Where a robot hand's shell meets its wrist, a step of bare structure would show. A ring is to close it. Heights are from the hand's mounting face.

- It sits on a cylinder of 48.9 mm diameter, which begins at 18 mm and runs up into the shell.
- The shell, painted silver aluminium, starts at 21.5 mm with an outside diameter of 54 mm. It must come off for service without the ring.
- Below 18 mm there is only a neck of 37 mm diameter, and a flange 53 mm across whose top is at 10 mm. Neck and flange are one part, which is screwed to the cylinder's underside.
- It carries no load but the odd knock, and must not work loose or rattle.
- It should look like part of the shell.
- Quantity: 200 a year.

To look like the shell, the ring is of the same kind of metal with the same paint: 6061 aluminium, turned, which suits a plain round part at 200 a year.

The bore is 48.96 mm, so a film of adhesive 0.03 mm thick goes round the cylinder. Bonding holds it without screws, which would show, and without rattle. As the ring stays on the structure, the shell comes off by itself. The ring is bonded on from below before neck and flange are fitted, as its bore does not pass the flange's 53 mm.

It fills the height from 18 to 21.4 mm and leaves a seam of 0.1 mm under the shell. At the top it has the shell's 54 mm for a land of 0.6 mm, so that the two surfaces run on. From there it tapers to 52.6 mm at the foot and leads the eye in toward the neck. The wall is 1.8 mm at its thinnest, stout enough for knocks.

CAD program (CadQuery, mm):

```python
"""Wrist ring."""

import cadquery as cq

GLUE = 0.03  # on a bonded diameter
HEEL_FOOT = 48.9
FLANGE_TOP = 18
SHELL_FOOT, SHELL_R = 21.5, 27
SEAM = 0.1
WRIST_RING_D = 2 * SHELL_R
WRIST_RING_FOOT = 52.6
WRIST_RING_TOP = SHELL_FOOT - SEAM
WRIST_RING_LAND = 0.6

bore = HEEL_FOOT + 2 * GLUE

# corners (radius, z), revolved about Z
wrist_ring = [
    (bore / 2, FLANGE_TOP),
    (WRIST_RING_FOOT / 2, FLANGE_TOP),
    (WRIST_RING_D / 2, WRIST_RING_TOP - WRIST_RING_LAND),
    (WRIST_RING_D / 2, WRIST_RING_TOP),
    (bore / 2, WRIST_RING_TOP),
]

result = cq.Workplane("XZ").polyline(wrist_ring).close().revolve(360, (0, 0, 0), (0, 1, 0))
```
